Fitters reach into a solar tracker's post through a round hand hole at chest height. We need the lid for it.

- It closes a frame whose flat end is 120 mm outside and 100 mm inside.
- The frame has four M5 threads, 14 mm deep, evenly spaced on a 110 mm circle.
- A flat rubber ring of the same outline lies between, and must be pressed all round.
- Sheep graze beside the post and a footpath passes, so no edge may stand out beyond the frame, and it must not open without a tool.
- It carries no load beyond its screws and the rubber's push.
- It has to last outdoors as long as the galvanised post.

Yearly number: 300.

The frame's end is flat, so a flat disc closes it and nothing needs bending. It is laser-cut from 3 mm S235, tumbled to take off the burr, and galvanised like the post around it.

Its diameter is 120 mm, the same as the frame's. It covers the whole rubber ring, and no rim overhangs to catch wool or clothing.

Four 5.5 mm holes on the 110 mm circle take the M5 screws, which need a key to undo. Zinc of about 0.08 mm on the wall of each hole still leaves 5.3 mm, so the screws pass without reaming. The holes are evenly spaced, so the lid fits in any of four positions and either way round.

CAD program (build123d, mm):

```python
"""Hand hole cover."""

from build123d import *

HAND_FRAME = (120, 10, 40)
HAND_COVER_T = 3
CLEAR = {2: 2.2, 3: 3.2, 4: 4.5, 5: 5.5, 6: 6.6, 8: 9, 10: 11, 12: 13.5, 16: 17.5}
ON, UNDER = (Align.CENTER, Align.CENTER, Align.MIN), (Align.CENTER, Align.CENTER, Align.MAX)


def around(circle, count, z=0, start=0):
    return [Rot(0, 0, start + 360 * k / count) * Pos(circle / 2, 0, z) for k in range(count)]


def drill(spots, d, depth):
    with Locations(*spots):
        Cylinder(d / 2, depth, align=UNDER, mode=Mode.SUBTRACT)


def hand_screws(z):
    return around(HAND_FRAME[0] - HAND_FRAME[1], 4, z, 45)


with BuildPart() as p:
    Cylinder(HAND_FRAME[0] / 2, HAND_COVER_T, align=ON)
    drill(hand_screws(HAND_COVER_T), CLEAR[5], HAND_COVER_T)

result = p.part
```
